Please draw the digging edge of a small excavator bucket for children. It forms the bucket's floor and scoops beads off a table top.

It spans two side plates that stand 45 mm apart and are 2.5 thick. Measured from its back edge, which meets the bucket's rear panel, each plate has a slot centred 15.5 forward, 8.2 long and 2.7 wide. A 2.3 × 6 self-tapping screw with a 5 mm head comes through each slot from outside. The plates run along the floor for 29 mm; ahead of that there is nothing in the way.

Load: 15 g of beads, and a push of 1 N on the front edge. It should look and dig like an excavator's, but a finger pressed on it must not be pricked. Yearly need: 20,000.

A real digging edge has teeth, and in a flat sheet they cost only a longer cut. So the lip is 2.5 mm plywood, laser-cut in one piece with its teeth.

The floor is 29 mm long, as far as the side plates run, and the teeth stand ahead of them where they meet the beads first. Six teeth share the 45 mm width at 7.5 mm each. They are drawn 6 mm high, and rounding the points to 0.5 mm for fingers leaves 5.6.

At 15.5 mm from the back edge a tab 8 wide enters each side plate. It stops 0.2 mm short of the plate's outer face, so the screw head pulls the shoulder home. The 2.3 mm screw bites into both walls of a 1.6 mm slit. This joint also takes the 1 N push into the side plates.

The model, in CadQuery:

```python
"""Bucket lip."""

import cadquery as cq

PLY = 2.5
TAB_R = 0.6
TAB_SHORT = 0.2  # a screwed tab ends below the face, so that the screw draws the shoulder tight
SLIT_W, SLIT_DEPTH = 1.6, 6.5  # the screw cuts its thread into the slit's two walls
WIDE_TAB = 8
BUCKET_W = 45
LIP_LEN, LIP_TAB_AT, TEETH, TOOTH_H = 29, 15.5, 6, 6
POINT_R = 0.5  # blunts the teeth


def slit_tabs(half_width):
    """Both tabs of a panel that is screwed between two plates, and their slits."""
    tabs = (
        cq.Workplane("XY")
        .rect(WIDE_TAB, 2 * (half_width + PLY - TAB_SHORT))
        .extrude(PLY)
        .edges("|Z")
        .fillet(TAB_R)
    )
    slit_at = half_width + PLY - SLIT_DEPTH / 2
    slits = (
        cq.Workplane("XY")
        .pushPoints([(0, -slit_at), (0, slit_at)])
        .rect(SLIT_W, SLIT_DEPTH)
        .extrude(PLY)
    )
    return tabs, slits


pitch = BUCKET_W / TEETH
tabs, slits = slit_tabs(BUCKET_W / 2)

outline = [(0, -BUCKET_W / 2), (LIP_LEN, -BUCKET_W / 2)]
for i in range(TEETH):
    y = -BUCKET_W / 2 + i * pitch
    outline += [(LIP_LEN + TOOTH_H, y + pitch / 2), (LIP_LEN, y + pitch)]
outline.append((0, BUCKET_W / 2))

lip = (
    cq.Workplane("XY")
    .polyline(outline)
    .close()
    .extrude(PLY)
    .edges("|Z")
    .edges(">X")
    .fillet(POINT_R)
    .union(tabs.translate((LIP_TAB_AT, 0, 0)))
    .cut(slits.translate((LIP_TAB_AT, 0, 0)))
)

result = lip
```
